Rubber splash skirts hang outside the end plates of a wet brush deck, and cleaners take them off by hand to change brushes. Each skirt hangs on two of these supports. Taking the end plate's outer face as datum, the plate is 6 mm stainless with an M6 thread right through it. The skirt's inner face belongs 57 out, in line with the bodywork and beyond a belt guard that stands 42 out.

The skirt is 4 mm rubber with a 2 mm steel strip, held by an M5 × 12 thumb screw. The support must stay put when that screw is undone. Allow for 50 N sideways at the skirt, and for dirty water with detergent. That makes 1,200 a year.

A post with a thread at each end answers this, and at 1,200 a year it comes straight off a lathe from 14 mm stainless bar.

The M6 stud is 6 mm long, the plate's full thickness, so nothing sticks out toward the brushes. A relief behind the thread lets the 14 mm shoulder seat flat. That shoulder takes the bending: 50 N × 57 mm over its 7 mm radius pulls the stud with about 407 N, or 24 MPa in the 4.6 mm relief.

The outer end is tapped M5, 12 deep. The thumb screw reaches 6 mm into it after the strip and rubber. A 4 mm cross hole, 25 from the plate, takes a tommy bar, so the post can be set far tighter than fingers turn the thumb screw and stays in place when the skirt comes off.

The part in CadQuery (millimetres):

```python
"""Skirt spacer."""

import cadquery as cq

SKIRT_SPACER = 57

# A section of corners (radius, z), revolved about z
spacer = (
    cq.Workplane("XZ")
    .polyline([
        (0, -6),
        (2.5, -6),
        (3, -5.5),
        (3, -1.6),
        (2.3, -1.6),
        (2.3, 0),
        (7, 0),
        (7, SKIRT_SPACER - 0.5),
        (6.5, SKIRT_SPACER),
        (2.5, SKIRT_SPACER),
        (2.5, SKIRT_SPACER - 12),
        (0, SKIRT_SPACER - 12),
    ])
    .close()
    .revolve(360, (0, 0, 0), (0, 1, 0))
)
spacer = spacer.cut(cq.Workplane("YZ").moveTo(0, 25).circle(4 / 2).extrude(10, both=True))  # for a tommy bar

result = spacer
```
